- The toothed arc by which a pinion tilts a loaded cradle through 135°, with half a degree of overtravel at each end.
- Datum: the tilt axis; angles run from the front horizontal downward, with the cradle level.
- Pinion: 17 teeth, module 12.7, 20° pressure angle, 88 wide, centred at 144° and 742.95 mm from the axis.
- Carrier: a 30 mm web plate whose round edge has a radius of 590, within 2 mm of the middle of the pinion's width. It ends at 0° and 172.8°.
- Tooth force: 28 kN from the payload, 47 kN when the drive's clutch slips.
- Greased, but open to grit and spatter. It moves slowly, a few times an hour.
- Yearly need: 25.

The centre distance fixes the gear: 742.95 × 2 / 12.7 − 17 = 100 teeth to a full circle, of which this arc has 48. The stroke uses it from 8.5° to 144.5°. Each end lies in the middle of a tooth space, so no tooth is cut in half.

The arc is 80 wide, inside the pinion's 88, so small sideways errors don't shorten the contact. At slip a tooth root sees about 47,200 / (80 × 12.7 × 0.45) = 103 MPa. Wear and flank pressure decide the material: 42CrMo4 plate, bought quenched and tempered. Between tooth roots and web edge 29 mm remain.

The arc is flame cut with stock on the flanks and preheated to be welded to the web. The teeth are milled after that, about the tilt axis, since welding would pull finished teeth out of pitch. Each tooth space is cut 0.4 mm wider than half the pitch, for backlash.

The part in build123d (millimetres):

```python
"""Quadrant rim. Ends in the middle of a tooth space at each end. Its blank has stock on flanks and roots."""

import math
from build123d import *

sin = lambda degrees: math.sin(math.radians(degrees))
cos = lambda degrees: math.cos(math.radians(degrees))


def polar(r, degrees, centre=(0, 0)):
    return centre[0] + r * cos(degrees), centre[1] + r * sin(degrees)


def heading(a, b):
    return math.degrees(math.atan2(b[1] - a[1], b[0] - a[0]))


TILT_MODULE = 12.7
QUADRANT_TEETH = 100
TILT_BACKLASH = 0.4
RIM_TEETH = 48
RIM_SPAN = 360 * RIM_TEETH / QUADRANT_TEETH
RIM_FIRST = 45 - RIM_SPAN / 2  # the rim is drawn about the diagonal of its own frame
RIM_IN = 590
RIM_W = 80


def gap_half_angle(module, teeth, backlash, r):
    """Half the angle of the space between two involute teeth of 20 degrees, at radius r."""
    involute = lambda a: math.tan(a) - a
    pressure = math.acos(min(1, module * teeth / 2 * cos(20) / r))
    return math.degrees((math.pi * module / 2 + backlash) / (module * teeth) - involute(math.radians(20)) + involute(pressure))


def milled_flank(module, teeth, backlash, stock=0):
    """One side of a tooth space on +x, from the middle of its full-radius root to the tip: arcs (start, middle, end) and lines."""
    pitch = module * teeth / 2
    root, base, tip = pitch - 1.25 * module + stock, pitch * cos(20), pitch + module
    spot = lambda r: polar(r, gap_half_angle(module, teeth, backlash - 2 * stock, r))
    foot = root
    for _ in range(30):
        slope = heading(spot(foot), spot(foot + 0.01))
        fillet_r = spot(foot)[1] / cos(slope)
        foot += root + fillet_r * (1 - sin(slope)) - spot(foot)[0]
    centre = (spot(foot)[0] + fillet_r * sin(slope), 0)
    runs = [(polar(fillet_r, 180, centre), polar(fillet_r, 135, centre), spot(foot))]
    if base > foot:
        runs.append((spot(foot), spot(base)))
    radii = [max(foot, base) + (tip - max(foot, base)) * share for share in ((0, 0.12, 0.45, 1) if base > foot else (0, 1))]
    return runs + [(spot(a), spot((a + b) / 2), spot(b)) for a, b in zip(radii, radii[1:])]


def tooth_space(flank):
    with BuildSketch() as sketch:
        with BuildLine():
            for run in flank:
                ThreePointArc(*run) if len(run) == 3 else Line(*run)
            x, y = flank[-1][-1]
            Polyline((x, y), (x + 3, y), (x + 3, 0))
            mirror(about=Plane.XZ)
        make_face()
    return sketch.sketch


stock = 0

tip = TILT_MODULE * (QUADRANT_TEETH + 2) / 2
space = tooth_space(milled_flank(TILT_MODULE, QUADRANT_TEETH, TILT_BACKLASH, stock))
with BuildPart() as part:
    with BuildSketch():
        Circle(tip)
        Circle(RIM_IN, mode=Mode.SUBTRACT)
        Polygon((0, 0), *[polar(2 * tip, RIM_FIRST + k * RIM_SPAN / 2) for k in range(3)], align=None, mode=Mode.INTERSECT)
        with PolarLocations(0, RIM_TEETH + 1, RIM_FIRST, RIM_SPAN, endpoint=True):
            add(space, mode=Mode.SUBTRACT)
    extrude(amount=RIM_W)

result = part.part
```
